Each of two welding plungers, 8 mm in diameter and 20 mm apart, carries a block that takes its spring, ends its downward travel and keeps it from turning. The block's underside lands on a 16 mm bush flange, and the spring, 11.2 mm in outside diameter, stands 11 mm above that flange and presses with up to 47 N. A fixed 4 mm steel pin runs parallel to the plunger, 19 mm behind its axis; the plunger may turn by 0.5 degree at most and slides 10 mm. On the outer flank, 8 mm from the axis, sits a 1 mm switch flag with screws 10 mm behind the axis, 3.5 and 10.5 mm above the underside. The block's height on the plunger must be adjustable, to level the tips. For the lock the plunger has a flat at the front, 3.5 mm from its axis and 10 mm long, whose middle lies 7 mm above the block's underside. The yearly number is 600.

The block slides dry along a steel pin, so it is brass, which runs well on steel and mills quickly.

It is 16 mm wide, which puts the flank where the flag needs it and leaves 4 mm to the other block. At 14 mm high, with a 3 mm deep seat of 12 mm diameter, it holds the spring's end at the required 11 mm.

At the rear a fork 4.1 mm wide embraces the pin. The 0.05 mm of play each way, at 19 mm, lets the plunger turn by 0.15 degree.

An M4 set screw from the front locks the block at the height that levels the tip. Tightened with 1 N·m it presses with about 1,250 N. Friction of 0.15 on two sides then holds 375 N, against the spring's 47 N.

The flag's M3 threads run right through the width, so the same block serves left and right.

The model, in build123d:

```python
"""Stop block. Seats the spring and levels the tip; its fork rides on a pin, so that the plunger can't turn."""

from dataclasses import dataclass
from build123d import *

UP = (0, 0, 1)
DOWN = (0, 0, -1)
RIGHT = (1, 0, 0)
LEFT = (-1, 0, 0)
BACK = (0, 1, 0)
STANDING = (Align.CENTER, Align.CENTER, Align.MIN)
G18, G14 = 9.7, 13.2  # pipe threads G1/8 and G1/4, ISO 228
PITCH = {3: 0.5, 4: 0.7, 5: 0.8, 6: 1, 8: 1.25, 10: 1.25, 12: 1, 16: 1, 20: 1.5, 28: 1.5, G18: 0.907, G14: 1.337}


@dataclass(frozen=True)
class Holes:
    """Like holes: their mouths, the way they go in, diameter and depth. Kind: drilled, tapped, reamed or flat (bottomed)."""

    spots: list
    way: tuple
    d: float
    depth: float
    kind: str = "drilled"
    blind: bool = False
    sink: float = 0

    @property
    def pilot(self):
        return round(self.d - PITCH[self.d], 2)

    @property
    def pilot_depth(self):
        return self.depth + 3 * PITCH[self.d]


def grid(xs, ys, zs):
    return [(x, y, z) for x in xs for y in ys for z in zs]


GUIDE_D = 8
BLOCK_W, BLOCK_H, BLOCK_FRONT, BLOCK_BACK = 16, 14, 10, 23
FORK_W = 4.1
FORK_END = 18
FLAG_Y = 10
FLAG_ZS = (3.5, 10.5)
SPRING_SEAT_D, SPRING_SEAT = 12, 3
BLOCK_HOLES = {
    "post": Holes([(0, 0, BLOCK_H)], DOWN, GUIDE_D, BLOCK_H, "reamed"),
    "spring": Holes([(0, 0, BLOCK_H)], DOWN, SPRING_SEAT_D, SPRING_SEAT, "flat", True),
    "lock": Holes([(0, -BLOCK_FRONT, BLOCK_H / 2)], BACK, 4, BLOCK_FRONT - 3, "tapped"),
    "flag": Holes(grid([BLOCK_W / 2], [FLAG_Y], FLAG_ZS), LEFT, 3, BLOCK_W, "tapped"),
}


def seat(spot, way=UP, x=None):
    """A place at spot whose z axis points along way."""
    return Plane(origin=spot, x_dir=x or (BACK if abs(Vector(way).X) > 0.9 else Vector(BACK).cross(Vector(way)) if abs(Vector(way).Y) < 0.9 else RIGHT), z_dir=way).location


def boss(spots, way, d, length, mode=Mode.ADD):
    """Round bosses, or bores, from spots along way."""
    with Locations(*[seat(spot, way) for spot in spots]):
        Cylinder(d / 2, length, align=STANDING, mode=mode)


def drill(table):
    """The holes of a table, with the tap drill's run-on under blind threads and with their countersinks."""
    for holes in table:
        boss(holes.spots, holes.way, holes.d, holes.depth, Mode.SUBTRACT)
        if holes.kind == "tapped" and holes.blind:
            boss(holes.spots, holes.way, holes.pilot, holes.pilot_depth, Mode.SUBTRACT)
        if holes.sink:
            with Locations(*[seat(spot, holes.way) for spot in holes.spots]):
                Cone(holes.sink / 2, 0, holes.sink / 2, align=STANDING, mode=Mode.SUBTRACT)


def rounded(width, height, radius, plane=Plane.XY, spots=((0, 0),)):
    """A sketch of rounded rectangles."""
    with BuildSketch(plane) as sketch:
        with Locations(*spots):
            RectangleRounded(width, height, radius)
    return sketch.sketch


with BuildPart() as stop:
    extrude(rounded(BLOCK_W, BLOCK_FRONT + BLOCK_BACK, 2, spots=[(0, (BLOCK_BACK - BLOCK_FRONT) / 2)]), BLOCK_H)
    with BuildSketch():
        SlotCenterPoint((0, BLOCK_BACK), (0, FORK_END), FORK_W)
    extrude(amount=BLOCK_H, mode=Mode.SUBTRACT)
    drill(BLOCK_HOLES.values())

result = stop.part
```
